Four battery packs of 4.25 kg, each 146 mm wide, slide into a cross-shaped box under a cargo drone, one from each side, and this part closes the box below; 150 a year. From its centre, the bays' mouths lie at x = ±218 and y = ±182, with doors 1.5 mm thick just outside them. The walls, 1.5 mm thick with inner faces 77 from the centre lines, have tabs 16 wide, centred at 100, 150 and 200 along x and at 100 and 160 along y. Four cargo posts stand on it at (±45, ±18), held by M5 screws from a plate below, and an M10 nut, 16 across flats, pokes up in the middle. The posts carry the cargo, so it bears only the packs, in outdoor air.

Only 17 kg of packs rest here, spread over four wings close to the walls, so 1.5 mm sheet is enough. I use 5052-H32 because it welds well, and cut it by laser, slots and all.

The cross measures 450 x 378 mm over its ends, and each wing is 163 wide. That carries the sheet 7 mm past each mouth, as a lip under the door, and 3 mm past the wall's outer face, as a ledge for the weld.

Twenty slots take the walls' tabs. They are 16.5 x 2 mm, 0.25 mm of play on each side, so the box locates itself and is welded without a fixture for every wall. Four holes of 5.5 mm pass the posts' screws, and a 24 mm hole clears the nut. Corners are rounded to 2 mm, since hands pass the edges. That doesn't blunt the edges themselves: as the laser leaves them they are square, with no break at all, and would cut a hand that pushes a pack in over the lip. So all cut edges are broken by 0.3 mm, on both faces, before the box is welded.

The part in CadQuery (millimetres):

```python
"""Box floor."""

import cadquery as cq

CORNERS = [(1, 1), (-1, 1), (-1, -1), (1, -1)]
CLEAR = {3: 3.4, 4: 4.5, 5: 5.5, 6: 6.5, 8: 8.5, 10: 10.5}
SHEET = 1.5
BAY_HALF = 77
BAY_X = 218
BAY_Y = 182
BAY_RIM, BAY_LIP = 4.5, 7
EDGE_BREAK = 0.3  # on all cut edges, on both faces
TAB_W, TAB_PLAY = 16, 0.25
TABS_X, TABS_Y = (100, 150, 200), (100, 160)
CARGO_POSTS = [(sx * 45, sy * 18) for sx, sy in CORNERS]
CARGO_WELL = 24

WALL_MID = BAY_HALF + SHEET / 2


def deck():
    """The floor's cross, with slots for the walls' tabs."""
    return (
        cq.Workplane("XY")
        .box(2 * (BAY_X + BAY_LIP), 2 * (BAY_HALF + BAY_RIM), SHEET, centered=(True, True, False))
        .union(
            cq.Workplane("XY").box(
                2 * (BAY_HALF + BAY_RIM), 2 * (BAY_Y + BAY_LIP), SHEET, centered=(True, True, False)
            )
        )
        .edges("|Z")
        .fillet(2)
        .pushPoints([(sx * x, sy * WALL_MID) for x in TABS_X for sx, sy in CORNERS])
        .rect(TAB_W + 2 * TAB_PLAY, SHEET + 2 * TAB_PLAY)
        .cutBlind(SHEET)
        .pushPoints([(sx * WALL_MID, sy * y) for y in TABS_Y for sx, sy in CORNERS])
        .rect(SHEET + 2 * TAB_PLAY, TAB_W + 2 * TAB_PLAY)
        .cutBlind(SHEET)
    )


floor = (
    deck()
    .pushPoints(CARGO_POSTS)
    .circle(CLEAR[5] / 2)
    .cutBlind(SHEET)
    .pushPoints([(0, 0)])
    .circle(CARGO_WELL / 2)
    .cutBlind(SHEET)
    .faces("<Z or >Z")
    .edges()
    .chamfer(EDGE_BREAK)
)

result = floor
```
